In a robot's wrist, one servo turns about the forearm's axis and carries a second servo that lies across it. This part connects the two.

Turning side, heights from the face of the bearing's inner ring:
- The ring has a 50 mm bore; contact is allowed up to 53 mm diameter.
- A fixed cap round it, open to 61 mm, stands 2 mm high.
- A hub inside ends 0.3 mm below the ring's face, and offers a 19.96 mm spigot and a 4 mm dowel 17 mm from the axis. Six M4 screws on a 34 mm circle pass through it into the servo's horn; the dowel lies midway between two of them.

Carried servo:
- 54 mm square and 108 mm long, its middle 3 mm from the turning axis, lengthwise.
- M4 threads in its flanks, 22 mm apart along it, centred on the turning axis, and 34 mm across.
- Sockets in both flanks begin 36 mm from the turning axis and must stay open.

Loads are 45 N m about either servo's axis. Four a year.

I make a U-shaped cradle, milled from a block of 6061-T6 in two set-ups, with the wall holes drilled in a jig. The servo drops between two 5 mm walls, 54.1 mm apart, and rests on a 10 mm floor.

A 53 mm boss, 3 mm high, stands on the bearing's inner ring alone and keeps the floor 1 mm clear of the fixed cap. The horn screws pass through floor and boss. Their heads sink until 4 mm of metal is left under them, so the servo can lie flat above. A 20 mm bore centres the cradle on the hub, and a 4.02 mm hole slips over the dowel.

Four countersunk M4 screws go through each wall. The servo's 45 N m becomes 45 / 0.054 = 833 N up one wall and down the other, or about 210 N a screw. The walls are 58 mm long, so they end 29 mm from the axis, short of the sockets.

CAD program (CadQuery, mm):

```python
"""Wrist cradle. It ends short of the servo's sockets. z = 0 is the floor's underside, 3 mm above the face of the bearing's inner ring."""

import cadquery as cq

M = {
    4: dict(clear=4.5, counterbore=8),
}
SUNK_HEAD = 2.24  # ISO 10642 head, in diameters
LEAD_IN = 0.5
GRIP = 4  # metal under the head of each M4 screw that goes into the horn
DOWEL_SLIP = 4.02

SERVO_200 = dict(circle=34, count=6, start=0)
SERVO_100 = dict(width=54, length=108, across=17, stations=(24, 46, 68, 90))
HORN_DOWEL = (0, 17)
INNER_SHOULDER = 53
SUPPORT_BOSS = 3
SUPPORT_SPIGOT = 20
BRIDGE_T = 10
IDLER_GAP = 6
CRADLE_WALL, CRADLE_L, CRADLE_TOP = 5, 58, 60
CRADLE_AXIS = BRIDGE_T + SERVO_100["width"] / 2


def span(s):
    """The servo's length and the gap behind it; the turning axis passes through the middle of the two."""
    return s["length"] + IDLER_GAP


def cradle_screws():
    """The (y, z) places of the screws in each wall."""
    return [
        (span(SERVO_100) / 2 - station, CRADLE_AXIS + across)
        for across in (-SERVO_100["across"], SERVO_100["across"])
        for station in SERVO_100["stations"][1:3]
    ]


half = SERVO_100["width"] / 2
outer = half + CRADLE_WALL

# U-shaped cradle
channel = (
    cq.Workplane("XY", origin=(0, 0, BRIDGE_T))
    .rect(2 * (half + 0.05), CRADLE_L)
    .extrude(CRADLE_TOP - BRIDGE_T)
)
p = (
    cq.Workplane("XY")
    .box(2 * outer, CRADLE_L, CRADLE_TOP, centered=(True, True, False))
    .edges("|Z")
    .fillet(2)
    .cut(channel)
)

# Boss that clamps the bearing's inner ring
boss = cq.Workplane("XY").circle(INNER_SHOULDER / 2).extrude(-SUPPORT_BOSS)
p = p.union(boss)

# Fitted bore with its lead-in
floor = cq.Workplane("XY", origin=(0, 0, BRIDGE_T))
p = (
    p.copyWorkplane(floor)
    .hole(SUPPORT_SPIGOT)
    .faces("<Z")
    .edges(cq.selectors.RadiusNthSelector(0))
    .chamfer(LEAD_IN)
)

# Horn screws and dowel
p = (
    p.copyWorkplane(floor)
    .polarArray(SERVO_200["circle"] / 2, SERVO_200["start"], 360, SERVO_200["count"])
    .cboreHole(M[4]["clear"], M[4]["counterbore"], BRIDGE_T + SUPPORT_BOSS - GRIP)
)
p = p.copyWorkplane(floor).pushPoints([HORN_DOWEL]).hole(DOWEL_SLIP)

# Countersunk screws through both walls
p = (
    p.copyWorkplane(cq.Workplane("YZ", origin=(outer, 0, 0)))
    .pushPoints(cradle_screws())
    .cskHole(M[4]["clear"], SUNK_HEAD * 4, 90, depth=CRADLE_WALL)
)
p = (
    p.copyWorkplane(cq.Workplane("ZY", origin=(-outer, 0, 0)))
    .pushPoints([(z, y) for y, z in cradle_screws()])
    .cskHole(M[4]["clear"], SUNK_HEAD * 4, 90, depth=CRADLE_WALL)
)

result = p
```
